On a model airplane, the elevator's control horn is screwed on from above through 4 mm of soft foam. This piece goes under the screw's head.

- The horn's peg, 3.4 mm in diameter, comes up through the foam and ends flush with the top once the screw has drawn the horn's foot 0.4 mm into the underside.
- Screw: 1.4 x 5 mm, head 2.7 mm across and 1.15 high. It needs about 4 mm of thread in the peg.
- The hinge line is 4.75 mm ahead of the screw and must stay free.
- The piece is glued to the elevator's top before the screw goes in.
- The pushrod loads the horn with about 30 mN·m.
- Keeper and screw head together: at most 2.5 mm above the foam, because the rudder swings over them.
- 20,000 a year.

The screw's 2.7 mm head is smaller than the 3.4 mm peg, so alone it would clamp no foam at all. A plate 9 mm square bears on the foam all round the peg and squeezes it against the horn.

At 1 mm thick it leaves 4 mm of the screw in the peg and, with the head, stands 2.15 mm high. The hole is 1.6 mm, free for the screw's thread.

The hole is 1 mm forward of the plate's middle. That leaves 1.25 mm between its front edge and the hinge line, where a centred plate would leave 0.25. The glue keeps the plate from turning with the screw, which could swing a corner over the hinge line. The corners have a 2 mm radius.

A flat plate with one hole needs no mould: one stroke of a steel-rule die cuts it from ABS sheet.

CAD program (build123d, mm):

```python
"""Horn keeper. Lies on top of the elevator, on the horn's peg, and spreads the screw's force over the foam."""

from build123d import *

KEEPER_W = 9
KEEPER_T = 1
KEEPER_R = 2
KEEPER_HOLE = 1.6


def oblong(y0, y1, z0, z1):
    return [(y0, z0), (y1, z0), (y1, z1), (y0, z1)]


KEEPER_OUTLINE = oblong(-KEEPER_W / 2, KEEPER_W / 2, 1 - KEEPER_W / 2, 1 + KEEPER_W / 2)

with BuildPart() as keeper:
    with BuildSketch() as plate:
        Polygon(*KEEPER_OUTLINE, align=None)
        fillet(plate.vertices(), KEEPER_R)
        Circle(KEEPER_HOLE / 2, mode=Mode.SUBTRACT)
    extrude(amount=KEEPER_T)

result = keeper.part
```
